- One layer of a servo motor's stator stack, 52 mm long in all.
- Rotor on the same axis: 42.9 mm across, ten poles, up to 5,000 rpm, about 0.85 T peak in the gap.
- Twelve coils at 30° pitch, each round its own tooth: 42 turns of 0.67 mm wire on a 0.2 mm paper liner. They are wound in place by a needle that needs 2.2 mm between neighbouring coils.
- Aluminium housing: bore 74 mm ± 0.015. The stack must stay put at 7.17 N m and 108 °C; adhesive is allowed.
- The stack's angle must be found during assembly, at 90° from the first tooth.
- 50,000 motors a year, so as many sheets as the stack needs times that.

At 5,000 rpm the ten poles give 417 Hz, so the iron must be thin and low in loss. I take 0.5 mm M400-50A: 104 sheets, or 5.2 million a year, from a progressive die. At 0.35 mm the loss falls, but the stack needs 149 sheets.

The bore is 44 mm, for a running gap of 0.55 mm. Teeth are 6.4 mm wide. A tooth pitch of 11.5 mm at 0.85 T brings them to about 1.5 T from the magnets alone. The yoke is 3.5 mm at the slot corners and carries half a tooth's flux, about 1.4 T.

Slot mouths are 2.6 mm: two liners take 0.4 and leave the needle its 2.2. Slot bottoms that are flat beside each tooth, and parallel tooth sides, let the turns lie in rows.

The outside is 74.1 mm, held to ± 0.045, for 0.04 to 0.16 mm of shrink fit. Heat takes about 0.07 of that, so the adhesive is needed. A notch of 1 mm radius in the rim, behind a tooth, sets the angle.

The model, in FreeCAD:

```python
"""Stator lamination."""

import math
import FreeCAD as App
import Part
from FreeCAD import Vector

BORE = 74
SHEET_T = 0.5
SLOTS = 12
STATOR_BORE, TOOTH_W, SHOE_BACK, YOKE_FACE, SLOT_MOUTH, SHRINK_FIT = 44, 6.4, 23.2, 32.4, 2.6, 0.1  # a hot housing loses most of that fit, so the stack is bonded in as well
STACKING_D = 2
NOTCH_ANGLE = 90


def polar(radius, angle):
    return radius * math.cos(math.radians(angle)), radius * math.sin(math.radians(angle))


def lean(depth, draft):
    """How far a line that slants by the angle draft moves sideways over the depth; here it is the slot's axis."""
    return depth * math.tan(math.radians(draft))


SLOT_AXIS = 180 / SLOTS  # of the slot next to the tooth on +x


def beside_slot_axis(x, distance):
    """The point at x that lies so far from the slot's axis, on the side of the tooth on +x."""
    return x, lean(x, SLOT_AXIS) - distance / math.cos(math.radians(SLOT_AXIS))


def slot_outline(inset=0, mouth=4):
    """The slot between the tooth on +x and the next one, with so much of its mouth."""
    shoe, yoke, flank = SHOE_BACK + inset, YOKE_FACE - inset, TOOTH_W / 2 + inset
    lip = beside_slot_axis(SHOE_BACK - polar(mouth, SLOT_AXIS)[0], SLOT_MOUTH / 2 - inset)
    side = [lip, beside_slot_axis(shoe, SLOT_MOUTH / 2 - inset), (shoe, flank), (yoke, flank), beside_slot_axis(yoke, 0)]
    c, s = polar(1, 2 * SLOT_AXIS)
    return side + [(c * x + s * y, s * x - c * y) for x, y in side[-2::-1]]


origin, axis = Vector(0, 0, 0), Vector(0, 0, 1)

# the seams of the two cylinders lie where the notch and a slot cut them away
disc = Part.makeCylinder((BORE + SHRINK_FIT) / 2, SHEET_T).rotated(origin, axis, NOTCH_ANGLE)
bore = Part.makeCylinder(STATOR_BORE / 2, SHEET_T).rotated(origin, axis, SLOT_AXIS)

points = [Vector(x, y, 0) for x, y in slot_outline()]
slot = Part.Face(Part.makePolygon(points + points[:1])).extrude(Vector(0, 0, SHEET_T))
slots = [slot.rotated(origin, axis, i * 360 / SLOTS) for i in range(SLOTS)]

notch = Part.makeCylinder(STACKING_D / 2, SHEET_T, Vector(*polar(BORE / 2, NOTCH_ANGLE), 0))

lamination = disc.cut(bore).cut(slots + [notch])

result = lamination
Part.show(result)
```
